Background: the first gear of a battery toy's drive sits on the motor and turns a crown wheel whose axis crosses the motor's at a right angle.

- Motor shaft: 2.0 mm, knurled, reaching 10 mm from the can's front. A bearing boss takes up the first 1.7 mm.
- Crown wheel: 30 teeth, module 0.5, PA6. Its teeth lie 6.8 to 8.3 mm from the can's front. Their tips stand 1.95 mm from the motor axis and the disc behind them 3.05 mm.
- Reduction wanted: 3.3 to 1.
- Load: 0.8 mN·m at 8,500 rpm, in both directions, and about twice that when the drive is held.
- Greased, indoor, quiet running preferred.
- 300,000 a year.

Thirty teeth and a reduction of 3.3 give nine teeth. At module 0.5 the pitch diameter is 4.5 mm, and the tooth force is only 0.8/2.25 = 0.36 N. Strength is no issue; grip and space are.

Acetal runs well against the nylon wheel, and moulding makes teeth and bore in one shot. So few teeth have weak roots, so the profile is shifted outward by 0.2 module. The tips then reach 2.85 mm radius, 0.2 short of the crown's disc, and the root at 1.73 clears the crown's tips by the same amount.

The bore is 1.95 mm, a press fit on the knurled shaft, and leaves 0.75 mm of wall under the teeth. The crown needs only 1.5 mm of face width. The pinion is 4.5 mm long, and the extra length adds grip on the shaft.

The model, in CadQuery:

```python
"""Motor pinion. z = 0 is its end away from the motor, 9 mm from the can's front; +z points to the can."""

import math
import cadquery as cq

PRESS_D = 1.95
MODULE = 0.5
BACKLASH = 0.08
MOTOR_TEETH = 9
MOTOR_PINION_L = 4.5


def polar(length, degrees):
    return length * math.cos(math.radians(degrees)), length * math.sin(math.radians(degrees))


def gear_outline(teeth, shift):
    """Involute teeth of 20 degrees, the first one on +x."""
    pitch = MODULE * teeth / 2
    base, root, tip = pitch * math.cos(math.radians(20)), pitch + MODULE * (shift - 1.25), pitch + MODULE * (shift + 1)

    def half(r):
        lean = math.acos(min(base / r, 1))
        thick = MODULE * (math.pi / 2 + 2 * shift * math.tan(math.radians(20))) - BACKLASH / 2
        return math.degrees(thick / (2 * pitch) + math.tan(math.radians(20)) - math.radians(20) - math.tan(lean) + lean)

    def at(r, hand, k):
        return polar(r, k * 360 / teeth + hand * half(r))

    start = max(base, root)
    middle = (start + tip) / 2
    outline = cq.Workplane("XY").moveTo(*at(root, -1, 0))
    for k in range(teeth):
        if start > root:
            outline = outline.lineTo(*at(start, -1, k))
        outline = (
            outline.threePointArc(at(middle, -1, k), at(tip, -1, k))
            .lineTo(*at(tip, 1, k))
            .threePointArc(at(middle, 1, k), at(start, 1, k))
        )
        if start > root:
            outline = outline.lineTo(*at(root, 1, k))
        if k < teeth - 1:
            outline = outline.lineTo(*at(root, -1, k + 1))
    return outline.close()


result = (
    gear_outline(MOTOR_TEETH, 0.2)
    .extrude(MOTOR_PINION_L)
    .faces(">Z")
    .workplane()
    .hole(PRESS_D)
)
```
